The sheet roof over a grinder has a slot through which a hoist's chain travels to the work table. While the machine grinds, the slot must be covered against spray and mist; when the hoist comes, the chain must get through without anyone opening a cover.

Across the slot, its edges are at 0 and 70 mm. A pipe lies on the roof up to −5 mm, and a stiffening beam begins at 104 mm. The slot starts at the roof's front edge and ends 700 mm behind it. Between pipe and beam the roof's top is flat and free.

Expect oily coolant, and a chain passing several times a shift. We build 25 machines a year.

The chain itself has to open the cover, so the cover is a flexible flap. Hinges or a slide would need a hand.

The flap is a plain strip of 3 mm nitrile rubber, which withstands oily coolant. It is 104 mm wide. On the beam's side it lies 30 mm on the roof, wide enough to glue. From there it spans the 70 mm slot and rests 4 mm on the far edge, just short of the pipe. The chain enters at the front, lifts this free edge, and the rubber falls back behind it.

The strip is 710 mm long: it begins flush with the roof's front edge and covers the slot's closed end by 10 mm. Its corners have a 4 mm radius, so that they do not start to peel. A flat outline is cut by laser from sheet, without any tool to pay off at this volume.

The model, in OpenSCAD:

```openscad
// Slot lip, drawn from the machine's zero: the slot's edge at 0 mm is x = 722,
// the roof's front edge is y = -640, and the roof's top is z = 2125.

$fn = 96;

SHEET = 3;
HOOD_Y = [-640, 530];
CRANE_SLOT_X = [722, 792];
CRANE_SLOT_END = 60;
ROOF_Z = 2122;

module rect(us, vs, r) {
    translate([us[0], vs[0]])
        offset(r = r)
            offset(delta = -r)
                square([us[1] - us[0], vs[1] - vs[0]]);
}

SLOT_LIP_X = [CRANE_SLOT_X[0] - 4, CRANE_SLOT_X[1] + 30];

translate([0, 0, ROOF_Z + SHEET])
    linear_extrude(height = SHEET)
        rect(SLOT_LIP_X, [HOOD_Y[0], CRANE_SLOT_END + 10], 4);
```
